Dirt-laden air passes from a fixed duct into the removable dust bin of a robot vacuum, and this part seals the joint against 900 Pa; 40,000 are needed a year. Centred on the air passage, the duct ends in a flat face of 65.5 x 21.5 mm round an opening of 60 x 16 mm, and the bin's flat wall stands parallel to it, 2.1 mm away. Both faces lean 3° from upright, so the bin moves off as it is lifted out by hand every few days, and the part must stay on the duct.

The pressure is slight, but the gap varies with two mouldings, and the bin must not jam. Soft foam fits: it follows the scatter and presses only lightly. It is cut from sheet on a steel-rule die and glued to the duct.

- The sheet is 3 mm thick. In the 2.1 mm gap it is squeezed by 30%, which leaves some squeeze when the gap comes out wide.
- The opening matches the duct's 60 x 16 mm, so no edge stands in the air to catch hair.
- The web is 3.2 mm wide all round. That makes the outside 66.4 x 22.4 mm, about 0.45 mm past the duct's face all round, so the rim is covered even if the gasket is stuck on slightly off centre.
- The outer corners have a radius of 5 mm and the inner ones 2 mm.

The part in FreeCAD (millimetres):

```python
"""Inlet gasket."""

import FreeCAD as App
import Part
from FreeCAD import Vector

DUCT_X = 30
DUCT_Z = (31, 47)
FILTER_X = 50
FILTER_Z = (57, 81)
GASKET_T = 3


def tile(at, w, h, r):
    box = Part.makeBox(w, h, GASKET_T, Vector(at[0] - w / 2, at[1] - h / 2, 0))
    return box.makeFillet(r, [e for e in box.Edges if e.BoundBox.ZLength > GASKET_T / 2])


FILTER_H = FILTER_Z[1] - FILTER_Z[0]
GASKETS = {"inlet": (2 * DUCT_X, DUCT_Z[1] - DUCT_Z[0]), "outlet": (2 * FILTER_X, FILTER_H)}  # their openings
GASKET_WEB = 3.2
kind = "inlet"

w, h = GASKETS[kind]

result = tile((0, 0), w + 2 * GASKET_WEB, h + 2 * GASKET_WEB, 5).cut(tile((0, 0), w, h, 2))
Part.show(result)
```
